Between the end plate of a robot's beam and the plate of its swivel joint there are 103 mm to bridge, with a 20 mm drive shaft turning on the axis through the middle. Through each plate come four M6 screws, 28 mm to either side of the axis and 13 mm above and below it, reaching up to 17 mm beyond the plate; half the robot's weight, 220 N, acts across the axis 50 mm beyond the swivel end. The robot works outdoors on a slope with the swivel end lower, so rain runs down the shaft toward a seal there. Yearly need: 600.

Both ends need the same four threads round a passage for the shaft. An extruded section brings all of that along its whole length, and what remains is sawing, tapping and one drilled hole. I use 6063, anodised.

The section is 68 × 40 mm. Its four screw ports are tapped M6, 20 mm deep, from both ends. The opening, 60 mm wide at mid-height and 43 mm above and below, is 32 mm high, which leaves 6 mm above and below the shaft.

The weight bends the neck with 220 N × 0.153 m = 34 N m at the beam end. That is about 3 MPa in the section and about 650 N in each screw on the pulled side, so the screws' spacing and the shaft set the size, not strength.

A 6 mm hole through the bottom wall, 6 mm from the swivel end, drains the water before it stands against the seal.

CAD program (OpenSCAD, mm):

```openscad
// Neck. z runs along the shaft's axis, from 0 at the beam end to the swivel end; y points up.

$fn = 96;
eps = 0.01;

RAIL_END = 1085;
TAIL_T = 8;
PLATE_X = 1204;
NECK_L = PLATE_X - RAIL_END - 2 * TAIL_T;
NECK_W = 68;
NECK_H = 40;
NECK_PORTS = [for (x = [-28, 28], y = [-13, 13]) [x, y]];
NECK_DRAIN_D = 6;

module neck_void() {
    // rounds the outer and the inner corners to 3
    offset(r = 3) offset(r = -6) offset(delta = 3) {
        square([NECK_W - 8, 14], center = true);
        square([43, NECK_H - 8], center = true);
    }
}

module neck_section() {
    difference() {
        offset(r = 6) square([NECK_W - 12, NECK_H - 12], center = true);
        neck_void();
        for (p = NECK_PORTS)
            translate(p) circle(2.5);
    }
}

module neck_holes() {
    // M6 threads, 20 deep from both ends
    for (p = NECK_PORTS, z = [-eps, NECK_L - 20])
        translate([p[0], p[1], z]) cylinder(d = 6, h = 20 + eps);

    // what runs down the drive shaft drains off before the seal at the swivel end
    translate([0, -NECK_H / 2 - eps, NECK_L - NECK_DRAIN_D])
        rotate([-90, 0, 0]) cylinder(d = NECK_DRAIN_D, h = 4 + 2 * eps);
}

difference() {
    linear_extrude(NECK_L) neck_section();
    neck_holes();
}
```
